A relay board has to stand on edge on a lawn robot's deck, just ahead of the cutter motor. From the deck's top, the centre line and the plane where the board's 4 mm spacers end, its M3 screws lie at x ±25.5 at heights of 10 and 57 mm, and at x −52 at 42 mm behind the screw terminals; the deck offers two M6 holes at x ±31, 17.5 mm ahead of that plane, and free room reaches 43 mm ahead. Plugs and screwdrivers push on the board with up to 20 N, it sits under a cover outdoors, and one is wanted a year.

The board needs an upright face and the deck a flat one, so one strip of sheet with a single bend does the job. It is laser cut from 1.52 mm mild steel, bent, and zinc plated against damp.

The upright is 63 mm high and 114 mm wide, which takes in all five screws, including the one that props the board behind its terminals. A push of 20 N at 57 mm bends it by 20 x 57³ / (3 x 206,000 x 33.4) = 0.18 mm. The foot is held only at its bolts, 17.5 mm ahead, so it bends too and tips the upright by a further 20 x 57² x 17.5 / (206,000 x 33.4) = 0.17 mm. That is about 0.35 mm in all, so the terminals feel firm.

The foot turns forward, away from the motor, and is 40.5 mm long with two 6.6 mm holes. The bend ends about 3 mm up, so nuts on the lower board screws, at 10 mm, sit on flat metal.

CAD program (OpenSCAD, mm):

```openscad
// Angle bracket.

$fn = 96;

SHEET = 1.52;    // 16 gauge steel
SHEET_R = 1.52;  // and its inside bend radius
CLEAR_3 = 3.4;   // clearance holes
CLEAR_6 = 6.6;
SIDES = [-1, 1];
BRACKET_W = 114;
BRACKET_H = 63;
BRACKET_FOOT = 40.5;
BRACKET_BOLTS = [for (s = SIDES) [s * 31, -17.5]];
BRACKET_HOLES = [
    for (s = SIDES, z = [10, 57]) [s * 25.5, z],  // the lower two stand clear of the bend
    [-52, 42]                                     // prop behind the terminals
];
eps = 0.01;

// Points of a quarter bend about its centre, from angle a to angle b.
function bend(r, a, b, steps = $fn / 4) =
    let (c = SHEET_R + SHEET)
    [for (i = [0 : steps])
        let (t = a + (b - a) * i / steps)
        [-c + r * cos(t), c + r * sin(t)]];

// A bent angle with its outer corner at the origin, its foot toward -x and its leg toward y.
module angle_section(foot, height) {
    polygon(concat(
        [[0, height], [-SHEET, height]],
        bend(SHEET_R, 0, -90),
        [[-foot, SHEET], [-foot, 0]],
        bend(SHEET_R + SHEET, -90, 0)
    ));
}

// A cutter through one sheet that has a face at z = 0.
module hole(d) {
    cylinder(d = d, h = 2 * (SHEET + eps), center = true);
}

module bracket() {
    difference() {
        rotate([90, 0, 90])
            linear_extrude(BRACKET_W, center = true)
                angle_section(BRACKET_FOOT, BRACKET_H);
        for (p = BRACKET_BOLTS)
            translate([p[0], p[1], 0])
                hole(CLEAR_6);
        for (p = BRACKET_HOLES)
            translate([p[0], 0, p[1]])
                rotate([90, 0, 0])
                    hole(CLEAR_3);
    }
}

bracket();
```
